A tethered drone lands on this central foot, which also leads in its tether and carries four docking rods. From the tether's axis at floor level: the rods, 12 mm thick, stand at 53° to the x axis and rise at 28° from points 33 mm out; a collar at z 167 takes M4 screws at x ±9, y ±31.5 and has an opening 62 mm long and 55 mm wide between its lugs; the tether's socket sits in a sleeve 15 mm across and 28 mm long, with an 18.5 mm flange on top and its lower end at z 110.5; and a guide bush, 15 mm across, stays on the tether, fills the lowest 38 mm and is held by an M3 set screw, which enters from +y at z 22 and meets a groove 13 mm across. The winch pulls the sleeve down with 100 N, and one rod's tip, 334 mm out, may take 60 N upward. The operator must reach the plug and change the 3.2 mm tether by hand, outdoors. Production is 100 a year.

The shape is tall, branched and mostly air, so it is filament-printed upright. ASA stands sun and rain.

Four fins, 9 mm thick, run from the rods' sockets up to the head. The tip load gives 60 N × 334 mm = 20 N·m, and at the neck the section modulus is about 6,400 mm³. The stress is near 3 MPa, low enough even across printed layers.

Each socket holds its rod 50 mm deep in a 12.4 mm bore, with 0.2 mm all round for adhesive. Slanted slots lighten the fins.

A window from z 38 to 110.5, up to 23 mm wide, lets fingers reach the plug. Below it a 3.6 mm slit runs to the floor, so the tether can be laid in sideways, while its bush is lifted into the window with the set screw slackened. Above, the sleeve's flange bears on a shoulder, and a well over it holds slack lead.

The head flares out to the collar, and a spigot 2 mm high centres it. Its screw holes are 6 mm wide for metal sleeves, since ASA would creep under the screws.

The part in CadQuery (millimetres):

```python
"""Pylon."""

import math
import cadquery as cq

SIDES = (1, -1)
M3_CLEAR = 3.4
INSERT_HOLE = 4
INSERT_L = 4
M4_LIMITER = (6, 4.3, 9)
PLAY = 0.3  # between a printed piece and its neighbour
LEAD_IN = 0.4
ARM_ANGLE = 53  # of the rods, off the x axis
ARMS = {"front left": 180 + ARM_ANGLE, "front right": 180 - ARM_ANGLE, "rear right": ARM_ANGLE, "rear left": -ARM_ANGLE}
DRAIN = 3
BELLY_FLOOR = 185
COLLAR, COLLAR_H, COLLAR_R, COLLAR_EDGE = (70, 80), 18, 7, 0.8
COLLAR_BORE, COLLAR_BORE_R, COLLAR_LUG = (62, 72), 3.5, (28, 27.5)  # its opening; width of the two lugs in it, and where they begin
PYLON_SCREWS = [(a * 9, b * 31.5) for a in SIDES for b in SIDES]  # through head and collar into the drone
COLLAR_Z = BELLY_FLOOR - COLLAR_H
NECK_Z, NECK, HEAD_RIM, HEAD_GRIP, SPIGOT_H = 157, (45, 74), 1, 5, 2
FIN_T, FIN_BLEND, FIN_TOP_R = 9, 14, 29
ROD_RISE, ROD_FOOT_R = 28, 33  # the rods' axes leave the floor on this radius
FIN_KNEE, SOCKET_MOUTH, SOCKET_DEEP, SOCKET_D, SOCKET_BORE = 58, 77, 50, 16, 12.4  # the first two along the rod
SOCKET_ROWS = [(-8, 8, 6), (24, SOCKET_D, 17), (46, SOCKET_D, 24), (59, SOCKET_D, 24), (66, SOCKET_D, 13), (SOCKET_MOUTH, SOCKET_D, 8.5)]  # along the rod, width, top over its axis
WINDOW_Z, WINDOW_W, WINDOW_R = (38, 110.5), (20.5, 23, 17), 4  # widths at the sill, the middle and the roof
SLOTS, SLOT, SLOT_LEAN, SLOT_FIRST, SLOT_STEP = 4, (22, 4.5), 20, (34, 115), (8.5, -22.3)
TETHER_SLIT = 3.6
FOOT_CORE, HEAD_CORE = 21, 25  # stock round the guide bush and round the well
ANCHOR_D = 15
ANCHOR_FLANGE = 18.5
ANCHOR_FLANGE_H = 3
ANCHOR_L = 28
ANCHOR_Z = WINDOW_Z[1] + ANCHOR_L  # above it a well holds the slack of the socket's lead
BUSH_D = 15
BUSH_GROOVE, BUSH_SCREW_Z, BUSH_SCREW_L = (13, 4), 22, 10  # diameter and width of the groove for its set screw


def turned(r, t, angle):
    """The place r along and t across an arm that stands at this angle."""
    c, s = math.cos(math.radians(angle)), math.sin(math.radians(angle))
    return (r * c - t * s, r * s + t * c)


def posts(places, diameter, low, high, on="XY"):
    """Round posts, or the tools for holes, from low to high."""
    return cq.Workplane(on).workplane(offset=low).pushPoints(places).circle(diameter / 2).extrude(high - low)


CENTRE = [(0, 0)]
ALONG_Y = cq.Plane((0, 0, 0), (1, 0, 0), (0, 1, 0))


def rod_place(angle):
    """At the foot of the rod at that angle, with z outward along its axis."""
    return cq.Location((0, 0, 0), (0, 0, 1), angle) * cq.Location((ROD_FOOT_R, 0, 0), (0, 1, 0), 90 - ROD_RISE)


def fin_section(reach, z):
    """Four round-edged fins, blended into each other."""
    return (
        cq.Sketch()
        .slot(2 * reach, FIN_T, angle=ARM_ANGLE)
        .slot(2 * reach, FIN_T, angle=-ARM_ANGLE)
        .clean()
        .vertices(cq.selectors.BoxSelector((-FIN_T, -FIN_T, -1), (FIN_T, FIN_T, 1)))
        .fillet(FIN_BLEND)
        .moved(cq.Location((0, 0, z)))
    )


def rounded_rect(width, height, radius, z):
    return cq.Sketch().rect(width, height).vertices().fillet(radius).moved(cq.Location((0, 0, z)))


def rod_socket():
    """Along z, with its top toward -x: egg-shaped sections that grow out of a fin's lower edge."""
    rows = []
    for along, width, top in SOCKET_ROWS:
        low = (SOCKET_D - width) / 2
        rows.append(
            cq.Workplane("XY", origin=(0, 0, along))
            .moveTo(low, -width / 2)
            .threePointArc((low + width / 2, 0), (low, width / 2))
            .ellipseArc(low + top, width / 2, 90, 270)
            .close()
            .val()
        )
    return cq.Solid.makeLoft(rows, True)


knee_r, knee_z = turned(FIN_KNEE, 0, ROD_RISE)
sections = [fin_section(ROD_FOOT_R, 0), fin_section(ROD_FOOT_R + knee_r, knee_z), fin_section(FIN_TOP_R, NECK_Z)]
socket, (sill, roof), top = rod_socket(), WINDOW_Z, COLLAR_Z + SPIGOT_H

pylon = cq.Workplane("XY").placeSketch(*sections).loft(ruled=True)
for angle in ARMS.values():
    pylon = pylon.union(cq.Workplane(obj=socket.moved(rod_place(angle))))
below = cq.Workplane("XY").box(300, 300, 100, centered=(True, True, False)).translate((0, 0, -100))
pylon = (
    pylon.cut(below)
    .union(posts(CENTRE, FOOT_CORE, 0, sill))
    .union(posts(CENTRE, HEAD_CORE, roof, NECK_Z))
)

# flared head
rim = rounded_rect(*[side - 2 * COLLAR_EDGE for side in COLLAR], COLLAR_R - COLLAR_EDGE, COLLAR_Z - HEAD_RIM)
head = cq.Workplane("XY").placeSketch(rounded_rect(*NECK, COLLAR_R - 2, NECK_Z), rim).loft()
head = head.union(cq.Workplane("XY").placeSketch(rim).extrude(HEAD_RIM))

# spigot in the collar
spigot = (
    cq.Workplane("XY")
    .placeSketch(rounded_rect(COLLAR_BORE[0] - 2 * PLAY, 2 * (COLLAR_LUG[1] - PLAY), COLLAR_BORE_R, COLLAR_Z))
    .extrude(SPIGOT_H)
    .faces(">Z")
    .edges()
    .chamfer(LEAD_IN)
)
pylon = pylon.union(head).union(spigot)

w_sill, w_middle, w_roof = [w / 2 for w in WINDOW_W]
window = (
    cq.Workplane("XZ", origin=(0, FIN_TOP_R, 0))
    .moveTo(-w_sill, sill)
    .lineTo(w_sill, sill)
    .threePointArc((w_middle, (sill + roof) / 2), (w_roof, roof))
    .lineTo(-w_roof, roof)
    .threePointArc((-w_middle, (sill + roof) / 2), (-w_sill, sill))
    .close()
    .extrude(2 * FIN_TOP_R)
    .edges("|Y")
    .fillet(WINDOW_R / 2)
)
pylon = pylon.cut(window).cut(window.rotate((0, 0, 0), (0, 0, 1), 90))

slots = (
    cq.Workplane("XZ", origin=(0, FIN_T, 0))
    .pushPoints([(SLOT_FIRST[0] + k * SLOT_STEP[0], SLOT_FIRST[1] + k * SLOT_STEP[1]) for k in range(SLOTS)])
    .slot2D(*SLOT, 90 - SLOT_LEAN)
    .extrude(2 * FIN_T)
)
bore = (
    cq.Workplane("XZ")
    .polyline([
        (0, SOCKET_MOUTH - SOCKET_DEEP),
        (SOCKET_BORE / 2, SOCKET_MOUTH - SOCKET_DEEP),
        (SOCKET_BORE / 2, SOCKET_MOUTH - LEAD_IN),
        (SOCKET_BORE / 2 + LEAD_IN, SOCKET_MOUTH),
        (0, SOCKET_MOUTH),
    ])
    .close()
    .revolve(360, (0, 0, 0), (0, 1, 0))
)
for angle in ARMS.values():
    pylon = pylon.cut(slots.rotate((0, 0, 0), (0, 0, 1), angle))
    pylon = pylon.cut(cq.Workplane(obj=bore.val().moved(rod_place(angle))))

slit = cq.Workplane("XY").box(TETHER_SLIT, FIN_TOP_R, sill, centered=(True, False, False)).translate((0, -FIN_TOP_R, 0))
pylon = (
    pylon.cut(posts(CENTRE, ANCHOR_D + LEAD_IN, roof - 1, top))
    .cut(posts(CENTRE, ANCHOR_FLANGE + 2 * PLAY, ANCHOR_Z - ANCHOR_FLANGE_H, top))  # well
    .cut(posts([(0, ANCHOR_Z + DRAIN / 2)], DRAIN, 0, HEAD_CORE, "YZ"))
    .cut(posts(CENTRE, BUSH_D + LEAD_IN, 0, sill + 1))
    .cut(slit)  # the tether is laid in here, while its bush is lifted
    .cut(posts([(0, -BUSH_SCREW_Z)], M3_CLEAR, 0, FIN_TOP_R, ALONG_Y))
    .cut(posts([(0, -BUSH_SCREW_Z)], INSERT_HOLE, BUSH_GROOVE[0] / 2 + BUSH_SCREW_L - INSERT_L - 1.5, FIN_TOP_R, ALONG_Y))
    .cut(posts(PYLON_SCREWS, M4_LIMITER[0], NECK_Z - 1, COLLAR_Z))
    .cut(posts(PYLON_SCREWS, M4_LIMITER[2] + LEAD_IN, NECK_Z - 0.5, COLLAR_Z - HEAD_GRIP))
)

result = pylon
```
